- Closes one side of a robot's forearm over a toothed belt and its two pulleys; one pattern must serve both sides.
- Datum: joint plane, with the bend axis as origin and x toward the tool.
- Forearm face: 90 mm high, from a root flange at x = −288 mm to a round end of R45 about the origin. M6 screw heads on the flange reach x = −282, so the cover starts at x = −281. M4 threads at x = −276, −193, −91 and −23, z = ±39.5, and at (41, 0).
- Inside: pulleys Ø35 at the origin and at x = −125 or −200, with shaft screws standing 11.7 mm above the joint plane.
- A flat rubber gasket lies under the joint.
- Coolant splash, chips, knocks from gripped parts.
- 800 a year.

Knocks and a gasket call for a stiff rim, so I choose a cast A356 shell over thin sheet. It is sand cast, then faced on the joint and drilled.

The shell is 17 mm high with a 3.5 mm top, which leaves 13.5 mm inside: 1.8 mm over the shaft screws. Its sides slope in from 45 to 29 mm half-height, so the pattern draws easily and a knock tends to glance off.

Nine solid pillars run down to the joint. Each has a Ø12 seat cut to 5 mm above the joint, so the M4 heads sit low and press close to the gasket. The shape is symmetrical above and below the x axis, so the same casting fits left and right.

The model, in FreeCAD:

```python
"""Side cover. The joint is at z = 0 and z points away from the forearm; the brief's z lies along y here."""

import FreeCAD as App
import Part
from FreeCAD import Vector
from math import radians, sqrt, tan

STOCK, DRAFT = 2.5, 1.2
CLEARANCE = {3: 3.4, 4: 4.5, 5: 5.5, 6: 6.6, 8: 9, 10: 11}


def grid(us, vs):
    return [(u, v) for u in us for v in vs]


FORE_R = 45
COVER_BACK, COVER_FACE, COVER_WALL, COVER_SEAT = -281, 17, 3.5, 5
COVER_ROWS = [(0, FORE_R, 0), (7, FORE_R - 0.5, 0.3), (10.5, 42.5, 0.6), (15, 35, 1.2), (COVER_FACE, 29, 3)]  # height, radius, set-back of the rear end
COVER_ROOM = [(-STOCK - 1, 41, 4), (7, 40, 4.4), (11.5, 33.5, 4.8), (COVER_FACE - COVER_WALL, 28, 6)]
COVER_SPOTS = grid((-276, -193, -91, -23), (-39.5, 39.5)) + [(41, 0)]


def at_spots(tool):
    """Copies of a round tool at the screws, each with its seam towards the outside of the cover."""
    copies = []
    for u, v in COVER_SPOTS:
        outward = Vector(0 if v else 1, v, 0)
        copy = tool.copy()
        copy.Placement = App.Placement(Vector(u, v, 0), App.Rotation(Vector(1, 0, 0), outward))
        copies.append(copy)
    return copies


def long_side(z, back, r, corner):
    """The side of the forearm: square behind, round about the bend axis."""
    x, y = back + corner, r - corner
    k = corner / sqrt(2)
    return Part.Wire([
        Part.LineSegment(Vector(0, r, z), Vector(x, r, z)).toShape(),
        Part.Arc(Vector(x, r, z), Vector(x - k, y + k, z), Vector(back, y, z)).toShape(),
        Part.LineSegment(Vector(back, y, z), Vector(back, -y, z)).toShape(),
        Part.Arc(Vector(back, -y, z), Vector(x - k, -y - k, z), Vector(x, -r, z)).toShape(),
        Part.LineSegment(Vector(x, -r, z), Vector(0, -r, z)).toShape(),
        Part.Arc(Vector(0, -r, z), Vector(r, 0, z), Vector(0, r, z)).toShape(),
    ])


def side_cover_casting():
    room = Part.makeLoft([long_side(z, COVER_BACK + back, r, 3) for z, r, back in COVER_ROOM], True, True)
    height = COVER_FACE + 2 * STOCK
    boss = Part.makeCone(19 / 2 - height * tan(radians(DRAFT)), 19 / 2, height, Vector(0, 0, -2 * STOCK))
    room = room.cut(at_spots(boss))
    rows = [(-STOCK, FORE_R + 0.1, -0.1), *COVER_ROWS[1:]]
    cover = Part.makeLoft([long_side(z, COVER_BACK + back, r, 4) for z, r, back in rows], True, True)
    return cover.cut(room)


cover = side_cover_casting()

# joint face
cover = cover.cut(Part.makeBox(FORE_R + 2 - (COVER_BACK - 4), 2 * (FORE_R + 1), STOCK + 0.5,
                               Vector(COVER_BACK - 4, -FORE_R - 1, -STOCK - 0.5)))

# screw seats
seat = Part.makeCylinder(12 / 2, COVER_FACE - COVER_SEAT + 0.5, Vector(0, 0, COVER_SEAT))
cover = cover.cut(at_spots(seat))

# screw holes
hole = Part.makeCylinder(CLEARANCE[4] / 2, COVER_SEAT + 1, Vector(0, 0, -0.5))
cover = cover.cut(at_spots(hole))

result = cover
Part.show(result)
```
